The lower of two parallel plates, 43 mm apart, that join the arms of a six-rotor sprayer drone (200 a year); each rotor lifts up to 137 N at 805 mm from the centre. With x to the right and y to the tail, it takes arm clamps every 60 degrees from x, on M4 screws at radii 100 and 148, 22.5 mm either side of the arm; 20 mm legs, splayed 22 degrees in x, crossing at (±123, ±65), with M3 screws at (±122.5, ±51) and (±122.5, ±79); and M3 screws for a circuit board at (±45, ±26), a skirt at (±26, ±112) and two blocks at (±5.5, ±149). Paired 8.5 mm leads are tied at (±12, 96) and drop out at (±15, 137), thin leads at (0, -132), and the surrounding cover's wall stands 168.6 mm out at the arms, 163.6 mm between them and 156.6 mm in grooves beside. Under each arm a rubber cuff, 48 mm wide, fills a notch in that wall and reaches in to 164 mm.

The plate works as one skin of a sandwich. Three arms on one side bring 137 × (0.805 + 2 × 0.4025) = 221 N m to the middle. Over 45 mm between the plates' mid-planes that is 4.9 kN. Across the centre line, after all openings, 143 mm of plate is left; at 2 mm thick it sees 17 MPa. So 2 mm 6061 sheet is enough, and there is room for a 72 × 110 mm window that saves mass.

Everything is flat, so one laser cut makes outline and holes, and anodising protects it from spray. The outline follows the cover's wall about 5 mm inside it; at the arms its edge lies at 169 - 5.5 = 163.5 mm, which leaves 0.5 mm to the cuffs, so it can't grow there. Holes of 5.4 and 4.2 mm take self-clinching nuts and standoffs, so no one has to hold a nut inside the closed body. A slanting leg needs 20/cos 22° + 2 × tan 22° = 22.4 mm, hence slots of 23.6 × 20.6 mm. Small slots beside the pack leads pass their ties.

The model, in CadQuery:

```python
"""Bottom plate."""

import math
import cadquery as cq

ARMS = (0, 60, 120, 180, 240, 300)  # bearing of each arm; the first, third and fifth rotor turn anticlockwise
ARM_Z = 515  # arm axes above the floor
CLEAR = {3: 3.4, 4: 4.5, 5: 5.5}  # clearance holes
FACE_R, FACE_W = 169, 72  # flat round each arm
PAD_R, PAD_W = 164, 76  # raised pad between two arms
GROOVE_R, GROOVE_W = 157, 90
SKIRT_SCREWS = [(x, y) for x in (-26, 26) for y in (-112, 112)]
PACK_LEAD_D = 8.5
LEAD_TIE_X = 12
LEAD_TIE_Y = 96
TIE_W = 4.8
TIE_SLOT = 3
PLATE_T, PLATE_GAP, PLATE_INSET = 2, 43, 5.5
ROOT_BOLTS = [(r, s) for r in (100, 148) for s in (-22.5, 22.5)]  # along and across the arm
BLOCK_SCREWS = [(x, 149) for x in (-5.5, 5.5)]
BOARD_SCREWS = [(x, y) for x in (-45, 45) for y in (-26, 26)]
LEG_Y = 65
SPLAY = 22
SKID_X = 315
SLEEVE_D = 34
SKID_Z = SLEEVE_D / 2
LEG_SCREW_Y = 14


def sin(a):
    return math.sin(math.radians(a))


def cos(a):
    return math.cos(math.radians(a))


def tan(a):
    return math.tan(math.radians(a))


def turned(x, y, angle):
    return x * cos(angle) - y * sin(angle), x * sin(angle) + y * cos(angle)


def leg_x(z):
    """x of a right leg's axis at a height from the arm axes."""
    return SKID_X - (ARM_Z + z - SKID_Z) * tan(SPLAY)


def outline(corners):
    """A prism as thick as the plate through corners (x, y, radius)."""
    shape = cq.Workplane("XY").polyline([c[:2] for c in corners]).close().extrude(PLATE_T)
    for x, y, radius in corners:
        shape = shape.edges(cq.selectors.NearestToPointSelector((x, y, PLATE_T / 2))).fillet(radius)
    return shape


def rounded(points, length, width, radius):
    """Rounded rectangular prisms as thick as the plate."""
    return cq.Workplane("XY").pushPoints(points).rect(length, width).extrude(PLATE_T).edges("|Z").fillet(radius)


def drawn_in(corners, inset):
    """The corners (x, y, radius) of an anticlockwise outline whose sides have all moved inward."""
    moved = []
    for a, b, c in zip(corners[-1:] + corners[:-1], corners, corners[1:] + corners[:1]):
        u = (cq.Vector(*b[:2]) - cq.Vector(*a[:2])).normalized()
        v = (cq.Vector(*c[:2]) - cq.Vector(*b[:2])).normalized()
        shift = cq.Vector(-u.y - v.y, u.x + v.x) * (inset / (1 + u.dot(v)))
        moved.append((b[0] + shift.x, b[1] + shift.y, b[2] - math.copysign(1, u.cross(v).z) * inset))
    return moved


def both_sides(half):
    """Corners for x >= 0, followed by their mirror images."""
    return [*half, *[(-c[0], *c[1:]) for c in reversed(half) if c[0]]]


def body_outline(inset=0.0):
    """Plan of the body at the height of the arm axes."""
    corners = []
    for a in ARMS:
        corners += [(*turned(FACE_R, s * FACE_W / 2, a), 8.5) for s in (-1, 1)]
        corners += [
            (*turned(r, s / 2, a + 30), round_)
            for r, s, round_ in ((GROOVE_R, -GROOVE_W, 3), (PAD_R, -PAD_W, 8.5), (PAD_R, PAD_W, 8.5), (GROOVE_R, GROOVE_W, 3))
        ]
    return outline(drawn_in(corners, inset))


def leg_screws(z):
    """Screws that hold the leg sockets to the plate whose inner face is at z."""
    return [(sx * leg_x(z), sy * LEG_Y + s * LEG_SCREW_Y) for sx in (1, -1) for sy in (-1, 1) for s in (-1, 1)]


root_bolts = [turned(r, s, a) for a in ARMS for r, s in ROOT_BOLTS]
lead_ties = [(s * (LEAD_TIE_X + PACK_LEAD_D + TIE_SLOT / 2), LEAD_TIE_Y) for s in (-1, 1)]
legs = [(sx * leg_x(-PLATE_GAP / 2 - PLATE_T / 2), sy * LEG_Y) for sx in (-1, 1) for sy in (-1, 1)]
block_screws = [(x, s * y) for x, y in BLOCK_SCREWS for s in (-1, 1)]

plate = (
    body_outline(PLATE_INSET)
    .pushPoints(root_bolts)
    .circle(2.7)  # self-clinching nuts beneath
    .cutBlind(PLATE_T)
    .pushPoints(leg_screws(-PLATE_GAP / 2))
    .circle(CLEAR[3] / 2)
    .cutBlind(PLATE_T)
    .cut(rounded([(0, 0)], 72, 110, 20))
    .cut(rounded([(0, -129)], 44, 28, 8))  # ways for the leads
    .cut(outline(both_sides([(20, 110, 8), (27, 140, 5)])))
    .cut(rounded(lead_ties, TIE_SLOT, TIE_W + 1.2, 0.5))
    .cut(rounded([(0, LEAD_TIE_Y)], 2 * (LEAD_TIE_X - PACK_LEAD_D), TIE_W + 1.2, 0.5))
    .pushPoints(legs)
    .slot2D(23.6, 20.6)  # the slanting legs
    .cutBlind(PLATE_T)
    .pushPoints(BOARD_SCREWS + SKIRT_SCREWS)
    .circle(2.1)  # self-clinching standoffs and nuts
    .cutBlind(PLATE_T)
    .pushPoints(block_screws)
    .circle(CLEAR[3] / 2)
    .cutBlind(PLATE_T)
)

result = plate
```
